Two of these plates line the jaws of a machine vise, where they touch the work; 10,000 a year.

- Each lies on a jaw face 100 mm wide and 29 mm high, and may stand up to 12 mm in front of it. The vise's ways lie level with the jaw's foot, and the plate on the movable jaw must slide clear of them.
- Two M8 cap screws, heads 13 mm across and 8 high, enter the jaw 16 mm above its foot and 58 mm apart. Nothing may stand out of the gripping face.
- Normal grip is up to 28 kN over the front face, often on rough or sawn work.
- For long flat stock the plate moves to the jaw's far end. Its back face then grips, with at least 2.5 mm standing above the jaw, at up to the same 28 kN.
- Plates must be interchangeable and stay flat in coolant and chips.

Rough work would soon mark soft steel, so the plate is 42CrMo4, milled from flat bar, drilled, hardened and then ground all round. Holes come before hardening, and both large faces are ground because either may grip.

The height is 32 mm, which leaves a 3 mm lip above a 29 mm jaw. The screw holes lie at mid-height, so the plate fits either way up. On the movable jaw it is screwed on 0.1 mm up, clear of the ways; the 9 mm holes leave 0.5 mm for that.

The screw heads settle the thickness. They are sunk 8.3 mm, 0.3 below the face, and 2.7 mm stay under them, which makes 11 mm. The lip is the hard case for that web: the plate pries about its foot, and each screw carries 28 x 30.5 / 16 / 2 = 27 kN. Round a 13 mm head that is 27,000 / (π x 13 x 2.7) = 245 MPa in shear, which the hardened steel takes. M8 screws of class 8.8 would yield at 27 kN, so a higher class is needed. The edges round both large faces have 0.4 mm chamfers; the four short ones across the thickness are only deburred.

The model, in OpenSCAD:

```openscad
/* Jaw plate, lying flat. Its back lies on z = 0; its height runs along X, with the origin 16 mm from the foot. */

$fn = 96;

jaw_w = 100;
jaw_edge = 0.4;
plate_t = 11;
plate_h = 32;
plate_screw_y = 29;
plate_seat = 2.7;
seat_r = 0.5;
m8_clear = 9;
m8_head = 15;

eps = 0.01;

// block with chamfered edges around its front and back
module plate_body() {
    translate([0, 0, plate_t / 2])
        hull() {
            cube([plate_h, jaw_w, plate_t - 2 * jaw_edge], center = true);
            cube([plate_h - 2 * jaw_edge, jaw_w - 2 * jaw_edge, plate_t], center = true);
        }
}

module screw_hole() {
    // round the floor corners of the screw head seats
    seat_corner = [
        for (a = [-90 : 7.5 : 0])
            [m8_head / 2 - seat_r + seat_r * cos(a), plate_seat + seat_r + seat_r * sin(a)]
    ];

    rotate_extrude()
        polygon(concat(
            [[0, -eps], [m8_clear / 2, -eps], [m8_clear / 2, plate_seat]],
            seat_corner,
            [[m8_head / 2, plate_t + eps], [0, plate_t + eps]]
        ));
}

module jaw_plate() {
    difference() {
        plate_body();
        for (y = [plate_screw_y, -plate_screw_y])
            translate([0, y, 0])
                screw_hole();
    }
}

jaw_plate();
```
